- Floor of a window cleaning robot: carries its units and forms the suction chamber's lower half.
- Datum: glass z 0, midway between the discs; mm.
- Shell: rim z 28, R72 lobes at x ±76.5, waist 131; screws from below at (±128, ±22), (-27, 55), (31, -55.5), post tops z 42.
- Discs at x ±75: lip R22 to 23 rubs on felt stuck at z 14; air enters inside it.
- Chamber cover: z 26 over 1.4 foam; screws (±33, ±30.5), (±100.5, ±17), z 23.5.
- Gear-case bosses, z 29.4: (106.5, 4), (113.5, -36), and turned 180°.
- Disc motors: 27.7 across, along x from 41 to 79 at y -42.2, z 38.5, and turned 180°; a rib under each tail.
- Tank: screws (66, 45), (104, 35), z 19; neck (37, 48.5), 10.3 across; its plug's tether (37, 60), 2.4 across.
- Nozzles: y ±52, 19 across, tilted 20° outwards, screws (-14.5, 51.7) and turned 180°; infrared window (-20, -52).
- Battery 57 x 29 at (-75, -42).
- Rope 4 mm, at the -x tip, z 22.5: 450 N.
- 2 l/s of air leaves behind the pads; wet, 5 to 40 °C; 60,000 a year.

So many seats at fixed heights, 60,000 times a year, call for one ABS moulding with a 2.4 mm floor. Nearly everything draws along z.

The chamber is a 2 mm wall of R22 round both disc axes. It ends at z 24.6, which leaves the cover's foam its 1.4 mm. Two ports of 41 mm let the air in, inside the discs' lips.

Shell screws come from below, so their posts are hollow, with 6.6 mm wells that the cavity forms. The nozzle seats are cones of 23°, more than the 20° tilt, so the core still leaves them straight.

The rope's eye needs a side core. Its knot bears on about 6 mm of wall: 450 N on a ring of 6 to 11 mm across is 7 MPa. A bridge rises behind the eye, and two ribs carry the pull to the chamber wall.

Sixteen slots of 2 x 14 mm give 434 mm², so 2 l/s leaves at 4.6 m/s.

The part in CadQuery (millimetres):

```python
"""Base."""

import math
import cadquery as cq

WALL = 2.4  # shell and base
THIN = 2  # inner housings
RIB = 1.4
DRAFT = 1
FINE_DRAFT = 0.6  # ribs, bores and gear cases
BOSS_D, PILOT_D, CLEAR_D = 6, 2.3, 3.2  # for ST2.9 tapping screws
SMALL_BOSS_D = 4.8
SMALL_PILOT_D = 1.7
PILOT_DEPTH = 8.2
FOAM_SQUEEZED = 1.4
DISC_X = 75
LOBE_X, LOBE_R, WAIST = 76.5, 72, 131
Z_UNDER, Z_RIM = 14, 28  # the base's underside, and its seam with the shell
Z_FLOOR = Z_UNDER + WALL
LAP_H, LAP_T, LAP_PLAY, LAP_DRAFT = 1.6, 1.15, 0.2, 2  # lap joint of shell and base
HOUSING_SCREWS = [(-128, -22), (-128, 22), (128, -22), (128, 22), (-27, 55), (31, -55.5)]
Z_POST, WELL_D, POST_WALL = 42, 6.6, 1.6  # hollow posts of the base
BASE_EDGE_R, BASE_DRAFT = 7, 6
STEP_Y, STEP_H, SLOPE, SLOPE_L = 39, 1.5, 20, 88  # the sloping faces at the waist
NOZZLE_Y = 52
NOZZLE_D = 19
NOZZLE_CONE = 23
WINDOW_AT, WINDOW_SIZE, WINDOW_T = (-20.2, -52.2), (17.4, 18.4), 1.1
RECEIVER_AT = (-17.2, -57.2)
RECEIVER_D = 4
LAMP_AT = (-18, -51.4)
SOCKET_WALL = 1.1
EYE_X = -141.5
EYE_Z = 22.5
EYE_D = 6
EYE_MOUTH_R, EYE_BRIDGE_T, Z_EYE_BRIDGE, EYE_RIB_Y = 1.8, 2.9, 33.5, 7  # its rounded mouth, the wall that rises behind it inside the shell, and its two ribs
AIR_SLOT, AIR_PITCH = (2, 14), 4  # most of the fan's air leaves by slots behind the pads
AIR_GRIDS = [((65, -42), 5), ((115, 36), 3)]  # centre and count at the +X end, and the same, turned 180°, at the other
PORT_R = 20.5
CHAMBER_R = 22
Z_COVER = 26  # underside of the chamber cover
Z_COVER_TOP = Z_COVER + THIN
Z_UNITS = Z_COVER_TOP + FOAM_SQUEEZED  # gear cases and fan housing stand here
Z_COVER_EAR = 23.5
COVER_SCREWS = [(sx * x, sy * y) for x, y in ((33, 30.5), (100.5, 17)) for sx in (-1, 1) for sy in (-1, 1)]


def polar(radius, angle):
    return cq.Vector(radius * math.cos(math.radians(angle)), radius * math.sin(math.radians(angle)), 0)


SPUR_M = 0.8
PINION_Z = 12
IDLER_Z = 32
OUTPUT_Z = 32
WORM_M, WORM_Q, WHEEL_Z = 0.6, 12, 35
WORM_ANGLE = math.degrees(math.asin(1 / WORM_Q))  # under 5 degrees, so that it locks itself at rest
WORM_LEAD = math.pi * WORM_M / math.cos(math.radians(WORM_ANGLE))
WORM_R = WORM_M * WORM_Q / 2
WHEEL_R = WORM_LEAD * WHEEL_Z / (2 * math.pi)
IDLER_ANGLE, WHEEL_ANGLE = -42, -68
IDLER_AT = polar(SPUR_M * (PINION_Z + OUTPUT_Z) / 2, IDLER_ANGLE)
WHEEL_AT = IDLER_AT + polar(SPUR_M * (PINION_Z + IDLER_Z) / 2, WHEEL_ANGLE)
Z_CASE_FLOOR = Z_UNITS + THIN
Z_WORM = Z_CASE_FLOOR + 7.1
MOTOR_Y = WHEEL_AT.y - WHEEL_R - WORM_R
MOTOR_D = 27.7
CASE_FEET = [(31.5, 4), (38.5, -36), (-21.5, -8)]  # two on the base, which locate the case, the last on the chamber cover
CRADLE_X = 52  # rib under the motor's tail, against knocks
Z_TANK = 28.5
FILLER_AT = (37, 48.5)
FILLER_HOLE_D, FILLER_COLLAR_D = 11, 14.4  # the base's collar round the neck; a gasket on it keeps spilt water out
TETHER_Y = 11.5
TETHER_D = 2.4
TANK_SCREWS, Z_TANK_FEET = [(66, 45), (104, 35)], 19
NOZZLE_RIM = 5.7
CUP_T = 1.5
CUP_EAR = (14.5, 2)
BATTERY, BATTERY_AT = (57, 29, 28), (-75, -41.8)
BATTERY_PLAY = 0.4
TAN_SLOPE = math.tan(math.radians(SLOPE))
HALF_TURNS = [0, 180]
DRIVES = [cq.Location((0, 0, 0), (0, 0, 1), turn) * cq.Location((DISC_X, 0, 0)) for turn in (180, 0)]  # disc A at the -X end, disc B at the +X end
NOZZLES = [
    cq.Location((0, 0, 0), (0, 0, 1), turn)
    * cq.Location((0, NOZZLE_Y, Z_UNDER + STEP_H + (NOZZLE_Y - STEP_Y) * TAN_SLOPE), (1, 0, 0), SLOPE)
    for turn in HALF_TURNS
]


def spot(place, point):
    """Where a point of a unit lies once the unit is placed."""
    return (place * cq.Location(point)).toTuple()[0]


def half_turn(body, angle):
    return body.rotate((0, 0, 0), (0, 0, 1), angle)


def post(at, root, tip, d, draft=DRAFT):
    """A round post or core pin along Z, d across at its tip and wider at its root."""
    h = abs(tip - root)
    foot, way = cq.Vector(at[0], at[1], root), cq.Vector(0, 0, math.copysign(1, tip - root))
    if not draft:
        return cq.Solid.makeCylinder(d / 2, h, foot, way)
    return cq.Solid.makeCone(d / 2 + h * math.tan(math.radians(draft)), d / 2, h, foot, way)


def rod(at, z0, z1, d):
    return post(at, z0, z1, d, 0)


def pilot(at, mouth, floor, d):
    """A cored hole with the least draft, d across halfway down."""
    return post(at, mouth, floor, d - abs(floor - mouth) * math.tan(math.radians(FINE_DRAFT)), FINE_DRAFT)


def oblong(at, length, width, root, tip, draft=DRAFT, radius=0.0):
    """A rectangular block from the height root up to the height tip; it narrows on the way by its draft."""
    plan = cq.Sketch().rect(length, width)
    if radius:
        plan = plan.vertices().fillet(radius)
    return cq.Workplane("XY", origin=(at[0], at[1], root)).placeSketch(plan).extrude(tip - root, taper=draft)


def slot(start, end, d, root, tip, draft=DRAFT):
    """A round-ended block about the line from start to end, d across at its root."""
    dx, dy = end[0] - start[0], end[1] - start[1]
    length, angle = math.hypot(dx, dy), math.degrees(math.atan2(dy, dx))
    middle = ((start[0] + end[0]) / 2, (start[1] + end[1]) / 2)
    d_tip = d - 2 * abs(tip - root) * math.tan(math.radians(draft))
    wires = [
        cq.Workplane("XY", origin=(*middle, z)).slot2D(length + across, across, angle).val()
        for z, across in ((root, d), (tip, d_tip))
    ]
    return cq.Workplane(obj=cq.Solid.makeLoft(wires, True))


def body_plan(inset, z):
    """Two lobes, joined by the hollow arcs of the waist."""
    waist_r = (LOBE_X ** 2 + (WAIST / 2) ** 2 - LOBE_R ** 2) / (2 * LOBE_R - WAIST)
    waist_y = WAIST / 2 + waist_r
    reach = (LOBE_R - inset) / math.hypot(LOBE_X, waist_y)
    x, y = LOBE_X - LOBE_X * reach, waist_y * reach
    tip, waist = LOBE_X + LOBE_R - inset, WAIST / 2 - inset
    return (
        cq.Workplane("XY", origin=(0, 0, z))
        .moveTo(x, -y)
        .threePointArc((tip, 0), (x, y))
        .threePointArc((0, waist), (-x, y))
        .threePointArc((-tip, 0), (-x, -y))
        .threePointArc((0, -waist), (x, -y))
        .close()
        .val()
    )


def body_lump(inset, root, tip, draft):
    """The body's plan, drawn from the height root to the height tip."""
    shrink = abs(tip - root) * math.tan(math.radians(draft))
    return cq.Workplane(obj=cq.Solid.makeLoft([body_plan(inset, root), body_plan(inset + shrink, tip)], True))


def slope_z(y, depth=0.0):
    """The height of the waist's sloping face, or of what lies depth behind it."""
    return Z_UNDER + STEP_H + (abs(y) - STEP_Y) * TAN_SLOPE + depth / math.cos(math.radians(SLOPE))


def under_slope(depth=0.0):
    """What lies outside the +Y sloping face, or outside a face depth behind it."""
    y0, y1 = STEP_Y - 10, LOBE_R + 10
    return (
        cq.Workplane("YZ")
        .polyline([(y0, 0), (y1, 0), (y1, slope_z(y1, depth)), (y0, slope_z(y0, depth))])
        .close()
        .extrude(SLOPE_L, both=True)
    )


def scoop(depth):
    """The hollow that the sloping face makes in the base's underside."""
    width = LOBE_R + 5 - STEP_Y
    return oblong(
        (0, STEP_Y + width / 2), SLOPE_L + 2 * depth, width + 2 * depth + 0.6, Z_UNDER - 1, Z_RIM + 5, BASE_DRAFT, 5 + depth
    ).intersect(under_slope(depth))


def base_form(depth=0.0):
    """The base as a solid lump: its outside, or what lies depth inside it."""
    form = body_lump(depth, Z_RIM, Z_UNDER + depth, BASE_DRAFT).faces("<Z").edges().fillet(BASE_EDGE_R - depth)
    for turn in HALF_TURNS:
        form = form.cut(half_turn(scoop(depth), turn))
    return form


def chamber(radius, root, tip):
    return slot((-DISC_X, 0), (DISC_X, 0), 2 * radius, root, tip)


def nozzle_screw(place):
    return spot(place, (-CUP_EAR[0], CUP_EAR[1], NOZZLE_RIM + CUP_T / 2))


def rope_eye(reach):
    """It opens outwards, as its side core draws, into a rounded mouth."""
    r, face, bend = EYE_D / 2, LOBE_X + LOBE_R + EYE_X - 0.8, EYE_MOUTH_R
    (x0, y0), (x1, y1) = (r + 0.1, face - bend), (r + bend, face)
    dx, dy = x1 - x0, y1 - y0
    bulge = math.tan((math.atan2(1, 0.03) - math.atan2(dy, dx)) / 2)  # the mouth's arc starts along (0.03, 1)
    middle = ((x0 + x1 - dy * bulge) / 2, (y0 + y1 + dx * bulge) / 2)
    return (
        cq.Workplane(cq.Plane(origin=(EYE_X, 0, EYE_Z), xDir=(0, 0, 1), normal=(0, -1, 0)))
        .moveTo(x0, y0)
        .threePointArc(middle, (x1, y1))
        .lineTo(r + bend + 0.3, reach)
        .lineTo(0, reach)
        .lineTo(0, -0.5)
        .lineTo(r, -0.5)
        .close()
        .revolve(360, (0, 0, 0), (0, 1, 0))
    )


def eye_frame():
    """What bears the 450 N of a fall: the eye's thick wall, its bridge, and ribs that run down to the air chamber and across to the screw posts."""
    end, width, low = -DISC_X - CHAMBER_R, 2 * EYE_RIB_Y + THIN, Z_COVER_EAR - 1
    post_x, post_y = HOUSING_SCREWS[1]
    across = post_y - WELL_D / 2 - POST_WALL / 2 - EYE_RIB_Y
    ribs = [
        oblong(((EYE_X - 1 + end) / 2, s * EYE_RIB_Y), end - EYE_X + 1, THIN + 0.2, Z_UNDER, Z_EYE_BRIDGE, FINE_DRAFT)
        for s in (-1, 1)
    ]
    above = (
        cq.Workplane("XZ")
        .polyline([(EYE_X, Z_EYE_BRIDGE), (end, low), (end, Z_EYE_BRIDGE)])
        .close()
        .extrude(width, both=True)
    )
    frame = (
        ribs[0]
        .union(ribs[1])
        .cut(above)
        .union(oblong((EYE_X - 5, 0), 10, width + 0.2, Z_UNDER, Z_RIM - 0.2, FINE_DRAFT))
        .union(oblong((EYE_X - EYE_BRIDGE_T / 2, 0), EYE_BRIDGE_T, width + 0.2, Z_UNDER, Z_EYE_BRIDGE, FINE_DRAFT))
    )
    for s in (-1, 1):
        frame = frame.union(oblong((post_x, s * (EYE_RIB_Y + across / 2)), THIN, across, Z_UNDER, Z_RIM - 1, FINE_DRAFT))
    return frame


def lap():
    """The base's lip, which stands inside the shell's rim."""
    return body_lump(LAP_T + LAP_PLAY, Z_RIM, Z_RIM + LAP_H, LAP_DRAFT).cut(body_lump(WALL, Z_RIM, Z_RIM + LAP_H, -DRAFT))


def nozzle_cone(grow, z0, z1):
    """The seat of a nozzle: it opens wider than the face slopes, so that the base's core leaves it."""
    r0, r1 = (NOZZLE_D / 2 + grow + z * math.tan(math.radians(NOZZLE_CONE)) for z in (z0, z1))
    return cq.Solid.makeCone(r0, r1, z1 - z0, cq.Vector(0, 0, z0), cq.Vector(0, 0, 1))


wall_top = Z_COVER - FOAM_SQUEEZED
feet = [spot(drive, (x, y, 0)) for drive in DRIVES for x, y in CASE_FEET[:2]]
bx, by = BATTERY_AT

# all that stands on the floor
inside = chamber(CHAMBER_R + THIN, Z_UNDER, wall_top).cut(chamber(CHAMBER_R, wall_top, Z_UNDER))
for at in COVER_SCREWS:
    inside = inside.union(post(at, Z_UNDER, Z_COVER_EAR, BOSS_D))
for at in feet:
    inside = inside.union(post(at, Z_UNDER, Z_UNITS, BOSS_D))
for at in HOUSING_SCREWS:
    inside = inside.union(post(at, Z_UNDER, Z_POST, WELL_D + 2 * POST_WALL))
for at in TANK_SCREWS:
    inside = inside.union(post(at, Z_UNDER, Z_TANK_FEET, WELL_D + 2 * POST_WALL))
inside = inside.union(eye_frame())
inside = inside.union(post(FILLER_AT, Z_UNDER, Z_TANK - FOAM_SQUEEZED, FILLER_COLLAR_D))
for turn, place in zip(HALF_TURNS, NOZZLES):
    motor = cq.Solid.makeCylinder(MOTOR_D / 2 + 0.2, DISC_X, cq.Vector(0, MOTOR_Y, Z_WORM), cq.Vector(1, 0, 0))
    cradle = oblong((CRADLE_X, MOTOR_Y), RIB + 0.3, MOTOR_D - 8, Z_UNDER, Z_WORM - MOTOR_D / 2 + 3, FINE_DRAFT).cut(motor)
    boss = cq.Workplane(obj=post(nozzle_screw(place), Z_UNDER, Z_RIM + 2, SMALL_BOSS_D))
    inside = inside.union(half_turn(cradle, turn)).union(boss.intersect(half_turn(under_slope(NOZZLE_RIM), turn)))
for s in (-1, 1):  # the battery's cradle
    inside = inside.union(
        oblong((bx + s * (BATTERY[0] / 2 + BATTERY_PLAY + RIB / 2), by), RIB + 0.2, BATTERY[1] / 2, Z_UNDER, Z_RIM, FINE_DRAFT)
    ).union(
        oblong((bx, by + s * (BATTERY[1] / 2 + BATTERY_PLAY + RIB / 2)), BATTERY[0] / 4, RIB + 0.2, Z_UNDER, Z_COVER_EAR + 1.5, FINE_DRAFT)
    )
for x, y in HOUSING_SCREWS[2:4]:  # ribs from the chamber to the posts at the far tip
    reach = math.hypot(x - DISC_X, y) - WELL_D / 2 - POST_WALL / 2 - CHAMBER_R - THIN / 2
    rib = oblong((CHAMBER_R + THIN / 2 + reach / 2, 0), reach, RIB + 0.2, Z_UNDER, Z_FLOOR + 4, FINE_DRAFT)
    rib = rib.rotate((0, 0, 0), (0, 0, 1), math.degrees(math.atan2(y, x - DISC_X))).translate((DISC_X, 0, 0))
    inside = inside.union(rib)

room = base_form(WALL).cut(inside)
above_rim = cq.Solid.makeBox(4 * DISC_X, 2 * LOBE_R, Z_POST - Z_RIM, cq.Vector(-2 * DISC_X, -LOBE_R, Z_RIM))
base = base_form().cut(room).union(inside.intersect(above_rim)).union(lap())

for at in HOUSING_SCREWS:
    base = base.cut(post(at, Z_UNDER - 1, Z_POST - THIN, WELL_D)).cut(rod(at, Z_POST - THIN, Z_POST, CLEAR_D))
for at in TANK_SCREWS:
    base = base.cut(post(at, Z_UNDER - 1, Z_TANK_FEET - THIN, WELL_D)).cut(rod(at, Z_TANK_FEET - THIN, Z_TANK_FEET, CLEAR_D))
for at in COVER_SCREWS:
    base = base.cut(pilot(at, Z_COVER_EAR, Z_COVER_EAR - PILOT_DEPTH, PILOT_D))
for at in feet:
    base = base.cut(pilot(at, Z_UNITS, Z_FLOOR, PILOT_D))
for x in (-DISC_X, DISC_X):
    base = base.cut(post((x, 0), Z_FLOOR + 1, Z_UNDER - 1, 2 * PORT_R))
base = base.cut(rope_eye(12))
for (x, y), count in AIR_GRIDS:
    for s in (1, -1):
        base = base.cut(
            cq.Workplane("XY", origin=(s * x, s * y, Z_UNDER))
            .rarray(AIR_PITCH, AIR_PITCH, count, 1)
            .slot2D(AIR_SLOT[1], AIR_SLOT[0], 90)
            .extrude(WALL)
        )
base = base.cut(post(FILLER_AT, Z_RIM, Z_UNDER, FILLER_HOLE_D))
base = base.cut(post((FILLER_AT[0], FILLER_AT[1] + TETHER_Y), Z_RIM, Z_UNDER, TETHER_D))
for place in NOZZLES:
    at = nozzle_screw(place)
    base = base.cut(nozzle_cone(0.05, -1, WALL + 0.5).moved(place))
    base = base.cut(pilot(at, Z_RIM + 2, slope_z(at[1], 1), SMALL_PILOT_D))
window = oblong(WINDOW_AT, WINDOW_SIZE[0] + 0.2, WINDOW_SIZE[1] + 0.2, Z_UNDER, Z_RIM, DRAFT, 2.6)
base = base.cut(window.intersect(half_turn(under_slope(WINDOW_T + 0.05), 180)))
# round the receiver's and the lamp's sockets
base = base.cut(slot(RECEIVER_AT, LAMP_AT, RECEIVER_D + 2 * (SOCKET_WALL + 0.5), Z_RIM, Z_UNDER))

result = base
```
